An angle sensor reads a magnet on a motor's shaft, and the brake's coil a few centimetres away would disturb it, so a screen has to lie between them. It rests on a faced boss and studs, and a plastic frame is clamped on top of it by three M2.5 screws at radius 17 mm, at 60, 180 and 300 degrees, with two 2 mm dowels at the same radius, at 90 and 270 degrees. A magnet holder 12.5 mm across turns through its middle, leads run round it outside a 43 mm circle, screen and frame share 8 mm of height, and 50,000 a year are wanted.

Only a magnetic material draws the brake's stray field aside, so the screen is steel; aluminium or plastic would let a steady field through. DC01 sheet, 1 mm thick, is enough to handle flat and leaves 7 mm for the frame above.

It is a plain disc, 41 mm across, which covers as much as the leads allow and keeps 1 mm from them. The 14 mm bore is kept small, since the field can pass there, and clears the turning holder by 0.75 mm.

Three holes of 2.7 mm pass the screws and two of 2.2 mm the dowels. The screws clamp it under the frame, so it needs no fixing of its own. A compound die cuts rim, bore and holes in one stroke. The disc is then deburred, because loose steel slivers would go to the magnet, and zinc plated against rust.

CAD program (CadQuery, mm):

```python
"""Shield."""

from math import cos, radians, sin
import cadquery as cq

STUD_R = 17
SHIELD_D, SHIELD_BORE, SHIELD_T = 41, 14, 1
CLEAR = {2: 2.2, 2.5: 2.7, 3: 3.4}


def polar(r, angle):
    return r * cos(radians(angle)), r * sin(radians(angle))


def ring_of(r, count, start=0):
    return [polar(r, start + 360 * k / count) for k in range(count)]


def board_holes(turn=0):
    """For the three screws that clamp the frame on the screen."""
    return ring_of(STUD_R, 3, turn + 60)


def board_dowels(turn=0):
    return ring_of(STUD_R, 2, turn + 90)


shield = (
    cq.Workplane("XY")
    .circle(SHIELD_D / 2)
    .circle(SHIELD_BORE / 2)
    .extrude(SHIELD_T)
    .faces(">Z")
    .workplane(origin=(0, 0, 0))
    .pushPoints(board_holes())
    .hole(CLEAR[2.5])
    .pushPoints(board_dowels())
    .hole(CLEAR[2])
)

result = shield
```
